Two driven axes move a prosthetic thumb, and each needs a gear that gives way when the thumb is struck, from either side, and works on from wherever it stops: 400 a year. Measured from the axis, a single-start, right-hand steel worm of module 0.7, 20 degrees pressure angle and 4 mm pitch radius lies at 12.4 mm. Inside is a steel hub with two 11.94 mm lands, and between them a waved tolerance ring, 11 x 12 x 4 mm, that slips at 2 to 2.5 N m in a 12 mm bore. The slot around the gear is 5.6 mm wide, and a grease guard surrounds it at 9.6 mm radius.

After a slip any tooth may face the worm, so the gear is toothed all round. A pitch radius of 12.4 - 4 = 8.4 mm gives 24 teeth at module 0.7. The rim is 9.3 mm in radius, 0.3 mm clear of the guard, and the face 5 mm wide.

At 2.5 N m the teeth carry 2.5 / 0.0084 = 298 N, or 298 / (5 x 0.7 x 0.34) = 250 MPa at the root. Hard-drawn phosphor bronze, which yields at about 400 MPa, takes that and runs well on both the steel worm and the steel lands. Cast bar yields below 200 MPa and won't do.

The bore is a plain 12 mm, reamed, since the slip torque depends on it. The ring needs no groove here, so 1.5 mm of metal stays under the teeth. One end opens to 12.2 mm, to press the gear over the ring's waves. The blank is turned, then hobbed with a throat.

CAD program (FreeCAD, mm):

```python
"""Thumb wheel. A toothed ring that slips on its hub at 2 to 2.5 N m, about 30 N on the thumb's tip and half of the 590 N that the worm's thrust bearings bear. It meshes wherever it comes to rest."""

import math
import FreeCAD as App
import Part
from FreeCAD import Vector


def polar(radius, degrees):
    return radius * math.cos(math.radians(degrees)), radius * math.sin(math.radians(degrees))


MODULE, TEETH, PRESSURE_ANGLE, BACKLASH = 0.7, 24, 20, 0.06
WHEEL_R, WORM_R, LEAD = MODULE * TEETH / 2, 4, math.pi * MODULE
CENTRES = WHEEL_R + WORM_R
WHEEL_W = 5
WHEEL_RIM_R = 9.3
THROAT_R = WORM_R - MODULE
HUB_W = 5.5
CLUTCH_D = 12
ORIGIN, Z_AXIS = Vector(0, 0, 0), Vector(0, 0, 1)


def turned(profile):
    """Revolves a profile of (diameter, z) about z."""
    points = [Vector(d / 2, 0, z) for d, z in profile]
    return Part.Face(Part.makePolygon(points + points[:1])).revolve(ORIGIN, Z_AXIS, 360)


def throat(radius, z):
    """The wheel's radius at which a circle round the worm's axis lies, z off the wheel's middle."""
    return CENTRES - math.sqrt(radius**2 - z**2)


def tooth_gap(z):
    """The gap that the worm's thread rolls out of the wheel at z: each flank is the involute of the thread's slope there."""
    reach, slope, root = math.hypot(WORM_R, z), math.tan(math.radians(PRESSURE_ANGLE)), throat(WORM_R + 1.25 * MODULE, z)
    half, flanks = LEAD / 4 + BACKLASH / 2 - (reach - WORM_R) * slope, []
    for side in (-1, 1):
        base = WHEEL_R / math.hypot(1, slope * WORM_R / reach + side * MODULE / 2 * z / reach**2)
        involute = lambda r: math.tan(a := math.acos(min(base / r, 1))) - a
        at_pitch, foot, tip = (MODULE / 2 * math.atan(z / WORM_R) + side * half) / WHEEL_R, max(base, root + 0.1), WHEEL_RIM_R + 0.03
        flanks.append([Vector(*polar(r, math.degrees(at_pitch + side * (involute(r) - involute(WHEEL_R)))), z) for r in (root, foot, (foot + tip) / 2, tip)])
    low, high = flanks
    bottom = Part.makePolygon([low[1], low[0], high[0], high[1]])
    top = Part.makePolygon([high[3], Vector(WHEEL_RIM_R + 1, 0, z), low[3]])
    return Part.Wire([
        *bottom.Edges,
        Part.Arc(high[1], high[2], high[3]).toShape(),
        *top.Edges,
        Part.Arc(low[3], low[2], low[1]).toShape(),
    ])


def toothed_disc():
    """Throated, so that the worm bears on a line across the whole face."""
    step = 360 / TEETH
    gap = Part.makeLoft([tooth_gap(k * HUB_W / 4) for k in range(-2, 3)], True, False, False, 8)
    disc = Part.makeCylinder(WHEEL_RIM_R, WHEEL_W, Vector(0, 0, -WHEEL_W / 2))
    disc = disc.cut(Part.makeTorus(CENTRES, THROAT_R))
    # The seams of the rim and the throat go where a gap removes them
    disc = disc.rotated(ORIGIN, Z_AXIS, step / 2)
    return disc.cut([gap.rotated(ORIGIN, Z_AXIS, (k + 0.5) * step) for k in range(TEETH)])


THUMB_WHEEL_BORE = [(CLUTCH_D + 0.2, WHEEL_W / 2), (CLUTCH_D, WHEEL_W / 2 - 0.25), (CLUTCH_D, -WHEEL_W / 2)]

disc = toothed_disc()
result = disc.cut(turned([(0, WHEEL_W / 2), *THUMB_WHEEL_BORE, (0, -WHEEL_W / 2)]))
Part.show(result)
```
